Along each side of a linear axis's beam, a hardened 12 mm rod guides grooved wheels, and this part holds the rod over its whole length. Measured from the beam's side face, the rod's centre lies 7.25 mm out, level with the middle of a slot whose mouth is 10 mm wide, opened to 13 mm over the first millimetre; M4 slot nuts sit behind its 6 mm lips. The wheels' rims come to within 11.5 mm of that face, and their flanks touch the rod 3 mm above and below its middle. The boxes at the beam's ends leave 760 mm between them. One wheel presses the rod toward the beam with up to 1,540 N and up or down with 530 N. The yearly need is 400.

The rod needs support along its full length but must stay bare where the wheels run, so I wrap it from behind with two jaws. They end 9.8 mm from the beam, 1.7 mm short of the wheels' rims. That is 2.55 mm past the rod's centre, where the opening is 10.9 mm, too narrow for a 12 mm rod to leave. For the same reason the 6061 section is extruded with its jaws open; the rod is laid in from the side and the jaws are rolled shut.

The back is 18 mm high and flat on the beam. A tongue, 9.7 mm wide and 2.5 mm deep, enters the slot and sets the height. It also thickens the floor behind the rod from 1.25 to 3.75 mm, enough for countersunk M4 heads that sit 0.4 mm below the rod. There are seven, 120 mm apart. A length of 759 mm leaves 1 mm of end play.

CAD program (CadQuery, mm):

```python
"""Long rod holder."""

import cadquery as cq

CLEARANCE = {3: 3.4, 4: 4.5, 5: 5.5, 6: 6.6}
COUNTERSINK = {3: 6.72, 4: 8.96, 6: 13.44}  # for ISO 10642
LEAD_IN = 0.5
LONG_CENTRES = 940
BEAM = 45
SLOT_MOUTH = 10
ROD_D, ROD_SPACING = 12, 59.5  # h7 over the chrome
ROD_END_PLAY = 1
HOLDER_H, HOLDER_FLAT, HOLDER_REACH, HOLDER_JAW_H = 18, 6, 9.8, 14.4
HOLDER_MOUTH, HOLDER_OPEN_H = 12.5, 15.2  # the jaws as extruded, before they are rolled onto the rod
HOLDER_PLAY = 0.15
HOLDER_TONGUE, HOLDER_SCREW_PITCH, HOLDER_SINK, HOLDER_SPOT_D = 2.5, 120, 0.4, 10
BOX_L = 76
FORK_L = 52
ROD_X = ROD_SPACING / 2
HOLDER_HEAD_X = -ROD_D / 2 - HOLDER_SINK


def beam_length(centres):
    return centres - BOX_L


def rod_length(centres):
    return beam_length(centres) - 2 * FORK_L - ROD_END_PLAY


def holder_screws(centres):
    gaps = int(rod_length(centres) // HOLDER_SCREW_PITCH)
    return [(k - gaps / 2) * HOLDER_SCREW_PITCH for k in range(gaps + 1)]


def above_and_below(half):
    """A closed outline that is symmetric about y = 0, from its upper half."""
    return [*half, *[(x, -y) for x, y in reversed(half) if y], half[0]]


def holder_section(rolled=True):
    """About the rod's centre, with the jaws toward +x and a tongue for the beam's slot. As extruded, the jaws stand open."""
    back, tongue = BEAM / 2 - ROD_X, SLOT_MOUTH / 2 - HOLDER_PLAY
    tip = back + HOLDER_REACH
    half = [(tip, (HOLDER_JAW_H if rolled else HOLDER_OPEN_H) / 2), (back + HOLDER_FLAT, HOLDER_H / 2), (back, HOLDER_H / 2),
            (back, tongue), (back - HOLDER_TONGUE + LEAD_IN, tongue), (back - HOLDER_TONGUE, tongue - LEAD_IN)]
    section = cq.Sketch().polygon(above_and_below(half)).circle(ROD_D / 2, mode="s")
    if not rolled:
        section = section.polygon(above_and_below([(tip, HOLDER_MOUTH / 2), (0, ROD_D / 2)]), mode="s")
    return section


centres = LONG_CENTRES
rolled = True

spot_x = HOLDER_HEAD_X + (HOLDER_SPOT_D - COUNTERSINK[4]) / 2
screws = [(0, z) for z in holder_screws(centres)]

result = (
    cq.Workplane("XY")
    .placeSketch(holder_section(rolled))
    .extrude(rod_length(centres) / 2, both=True)
    # under the rod
    .copyWorkplane(cq.Workplane("YZ", origin=(spot_x, 0, 0)))
    .pushPoints(screws)
    .circle(HOLDER_SPOT_D / 2)
    .cutBlind(ROD_D)
    .pushPoints(screws)
    .cskHole(CLEARANCE[4], HOLDER_SPOT_D, 90, depth=ROD_D)
)
```
